An electrician must see through a window whether a switch stands at I, 0 or II. The indicator turns with the main shaft, so that it shows the shaft's true position.

Datum: shaft axis, seen from the front, switch at 0.

- The window spans x -11.7 to 11.7 and y 17 to 35. Its frame ends 2.5 mm in front of the steel disc that carries the indicator.
- Position I is a quarter turn anticlockwise, II a quarter turn clockwise.
- The steel disc is 72 mm in diameter and 2.5 mm thick, with 3 mm holes at radius 20, at 80° and 200°.
- The shaft's hub passes through: an 18 mm core with two 55° dogs, 27 mm across, centred on 0° and 180°.
- A lock bolt 4 mm wide comes through at -40°, from radius 29 mm outwards. The steel disc's 10 mm notch takes its load; the indicator must take none.
- The lever socket turns 2.1 mm in front of the steel disc. Its two dogs, also 27 mm across, stand between the hub's.

Quantity: 12,000 a year.

The indicator carries no load, so it is a flat PC-ABS moulding, 1.5 mm thick and 72 mm across like the disc behind it. That leaves 1 mm to the window's frame.

Three marks lie at radius 26 mm, the height of the window's middle. A ring is at the top for 0, one bar at the right for I, and two bars at the left for II. The bars lie along the radius, so they stand upright when they reach the window. All are sunk 0.4 mm, so they can't rub off on the frame. In the dial's own grey they can hardly be read at the bottom of the window's frame, so they are filled with white paint before the dial is fitted. What spills onto the face is wiped off. The paint must be one made for PC-ABS, which strong solvents crack.

Two 2.9 mm pegs, 2 mm long, drop into the steel disc and turn the dial with it. The lever socket leaves only 0.6 mm in front, so the pegs can't come out and no screws are needed.

The slot for the bolt is 10.6 mm wide, 0.3 mm more on each side than the steel notch. The hub's hole has 0.3 mm all round.

The model, in FreeCAD:

```python
"""Dial. Position flag: a bar, a ring or two bars stand in the window."""

import FreeCAD as App
import Part
from FreeCAD import Vector
from math import cos, hypot, radians, sin

SIDES = (1, -1)
Z = Vector(0, 0, 1)


def polar(radius, angle, about=(0, 0)):
    return about[0] + radius * cos(radians(angle)), about[1] + radius * sin(radians(angle))


RIB_ROOT = 0.6
PLAY = 0.3  # round the hub, and on each side of the slot beyond the steel notch
DOG_ANGLE = 55
DISC_D = 72
DISC_NOTCH = 10
DIAL_T = 1.5
DIAL_MARK_R = 26
SOCKET_FLANGE = 27
SOCKET_CORE = 18
LOCK_ANGLE = -40
BOLT_NOSE = 29


def box(z, height, x0, x1, y0, y1):
    return Part.makeBox(x1 - x0, y1 - y0, height, Vector(x0, y0, z))


def dogs(start, outside, grow):
    """Two opposite clutch dogs, the first beginning at the angle start."""
    # the seam of the cylinder lies between the dogs
    rim = Part.makeCylinder(outside / 2 + grow, DIAL_T).rotated(Vector(), Z, start + DOG_ANGLE / 2 + 90)
    shapes = []
    for angle in (start, start + 180):
        # moving the tip back moves both flanks out by grow
        tip = polar(-grow / sin(radians(DOG_ANGLE / 2)), angle + DOG_ANGLE / 2)
        points = [tip, polar(outside, angle, tip), polar(outside, angle + DOG_ANGLE, tip), tip]
        wedge = Part.Face(Part.makePolygon([Vector(x, y, 0) for x, y in points]))
        shapes.append(rim.common(wedge.extrude(Vector(0, 0, DIAL_T))))
    return shapes


def lock_box(z, height, r0, r1, width):
    """A box that lies along the lock bolt's radius."""
    return box(z, height, r0, r1, -width / 2, width / 2).rotated(Vector(), Z, LOCK_ANGLE)


def dial_pegs():
    return [polar(20, LOCK_ANGLE + s * 120) for s in SIDES]


def hub(play=0):
    """The shaft's hub, grown by half the play on every side: a core with two dogs."""
    grow = play / 2
    core = Part.makeCylinder(SOCKET_CORE / 2 + grow, DIAL_T)
    body = core.multiFuse(dogs(-DOG_ANGLE / 2, SOCKET_FLANGE, grow)).removeSplitter()
    middle = (SOCKET_CORE + SOCKET_FLANGE) / 4

    def corners(shape, outer):
        upright = [e for e in shape.Edges if e.BoundBox.ZLength > DIAL_T / 2]
        return [e for e in upright if (hypot(e.CenterOfMass.x, e.CenterOfMass.y) > middle) == outer]

    # play widens the outer corners and tightens the roots
    body = body.makeFillet(RIB_ROOT + grow, corners(body, True))
    return body.makeFillet(RIB_ROOT - grow, corners(body, False))


dial = Part.makeCylinder(DISC_D / 2, DIAL_T)
dial = dial.multiFuse([Part.makeCylinder(2.9 / 2, 2, Vector(x, y, -2)) for x, y in dial_pegs()]).removeSplitter()
dial = dial.cut(lock_box(0, DIAL_T, BOLT_NOSE - 1, DISC_D, DISC_NOTCH + 2 * PLAY))
dial = dial.cut(hub(2 * PLAY))

# the sunk marks are filled with white paint after moulding
mark_z = DIAL_T - 0.4
ring_at = Vector(0, DIAL_MARK_R, mark_z)
marks = [Part.makeCylinder(5, 0.4, ring_at).cut(Part.makeCylinder(3.2, 0.4, ring_at))]
for x, y in ((DIAL_MARK_R, 0), (-DIAL_MARK_R, 2), (-DIAL_MARK_R, -2)):
    marks.append(box(mark_z, 0.4, x - 5, x + 5, y - 0.9, y + 0.9))
for mark in marks:
    dial = dial.cut(mark)

result = dial
Part.show(result)
```
